Cables rise through the middle of a robot's oil-filled base joint, and this part keeps the oil away from them; 400 are needed a year. Measured upward from the underside of the fixed wall that carries it, which has three M5 threads on 78 mm, it passes a 60.1 mm bore in that wall (0 to 25 mm), a fixed 60.4 mm reducer bore (25 to 52 mm) where oil must not creep down, a sleeve of 66 mm bore that spins at up to 1,700 rpm (73 to 165 mm), and a lip seal for a 60 mm shaft (167 to 175 mm) that turns round it at 29 rpm. An 18.5 mm cable trunk twists inside by 180° each way, and the room ends at 180 mm.

The lip seal fixes the outside at 60 mm, which leaves 3 mm all round to the spinning sleeve. Inside, the cables want all the room they can get, so the wall is 3 mm and the bore 54 mm.

It is turned from C45 tube in one piece with its 92 mm flange, 5 mm thick, which takes three M5 screws from below. The top ends at 176 mm, 1 mm past the seal. The lip faces down, toward the oil and the rising pipe, and is a millimetre or two tighter than the shaft. An edge broken by only 0.5 mm would still be 59 mm across and could fold it over, so the top has a smooth 30° taper from 60 to 56 mm across, 3.5 mm long. It starts at 172.5 mm, above the lip, and leaves the top face 0.5 mm wide, which is enough, as nothing rests on it.

An O-ring groove at 35 mm lies within the fixed reducer bore and stops oil from creeping down the outside. Its floor is 57.2 mm across, so a 2 mm cord is squeezed by a fifth in the 60.4 mm bore. The wall there is still 1.6 mm, enough for a pipe that carries no load. The ring stands 61.2 mm across and rises through the wall's 60.1 mm bore, whose lower edge is drawn sharp and can cut it. The base's designer is asked for a 20° lead-in on that edge, 3 mm long, which opens it to 62.3 mm, and to leave out the 0.8 mm chamfer drawn at the bore's top, where the ring would spread and catch on the reducer's edge. The pipe needs no change for either. Zinc plating protects the steel on the cable side. It is too soft for the lip to run on, and turning marks would carry oil past the lip. So the outside from 165 mm up to the taper is plunge-ground to Ra 0.2 to 0.8 µm after plating, which takes the zinc off there. Grease, put on before the pipe goes in, keeps rust from the few bare millimetres above the lip.

The part in FreeCAD (millimetres):

```python
"""Cable pipe. z points up, and z = 130 is the underside of the wall that carries it."""

import math
import FreeCAD as App
import Part
from FreeCAD import Vector

Z = Vector(0, 0, 1)
EDGE_BREAK = 0.5
CLEAR = {3: 3.4, 4: 4.5, 5: 5.5, 6: 6.6, 8: 9, 10: 11, 12: 13.5}
O_CORD = 2
BASE_CEILING = 130
PIPE_D, PIPE_BORE, PIPE_RING, PIPE_TOP, PIPE_FLANGE, PIPE_CIRCLE = 60, 54, 165, 306, 92, 78
TAPER_D, TAPER_ANGLE = 56, 30  # of the top, which opens the lip seal as the pipe rises
REDUCER_BORE = 60.4


def polar(r, angle):
    return r * math.cos(math.radians(angle)), r * math.sin(math.radians(angle))


def circle_of(d, count, start=0.0):
    return [polar(d / 2, start + 360 * k / count) for k in range(count)]


def spin(profile):
    """Revolves points (r, z) about the z axis."""
    points = [Vector(r, 0, z) for r, z in profile]
    face = Part.Face(Part.makePolygon(points + points[:1]))
    return face.revolve(Vector(0, 0, 0), Z, 360)


PIPE_SCREWS = circle_of(PIPE_CIRCLE, 3)
PIPE_START = BASE_CEILING - 5

# The groove, whose O-ring lies against the bore of the reducer
groove_r = (REDUCER_BORE - 1.6 * O_CORD) / 2
groove_start, groove_end = PIPE_RING - 0.75 * O_CORD, PIPE_RING + 0.75 * O_CORD

flange_r, pipe_r, bore_r, taper_r = PIPE_FLANGE / 2, PIPE_D / 2, PIPE_BORE / 2, TAPER_D / 2
taper_start = PIPE_TOP - (pipe_r - taper_r) / math.tan(math.radians(TAPER_ANGLE))

outside = [
    (flange_r - EDGE_BREAK, PIPE_START),
    (flange_r, PIPE_START + EDGE_BREAK),
    (flange_r, BASE_CEILING - EDGE_BREAK),
    (flange_r - EDGE_BREAK, BASE_CEILING),
    (pipe_r, BASE_CEILING),
    (pipe_r, groove_start - EDGE_BREAK),
    (pipe_r - EDGE_BREAK, groove_start),
    (groove_r, groove_start),
    (groove_r, groove_end),
    (pipe_r - EDGE_BREAK, groove_end),
    (pipe_r, groove_end + EDGE_BREAK),
    # From z = 295 up to the taper, the outside is plunge-ground after plating
    (pipe_r, taper_start),
    (taper_r, PIPE_TOP),
]
inside = [
    (bore_r + EDGE_BREAK, PIPE_TOP),
    (bore_r, PIPE_TOP - EDGE_BREAK),
    (bore_r, PIPE_START + EDGE_BREAK),
    (bore_r + EDGE_BREAK, PIPE_START),
]
pipe = spin(outside + inside)

# Screw holes
holes = [Part.makeCylinder(CLEAR[5] / 2, 7, Vector(x, y, PIPE_START - 1), Z) for x, y in PIPE_SCREWS]

result = pipe.cut(holes)
Part.show(result)
```
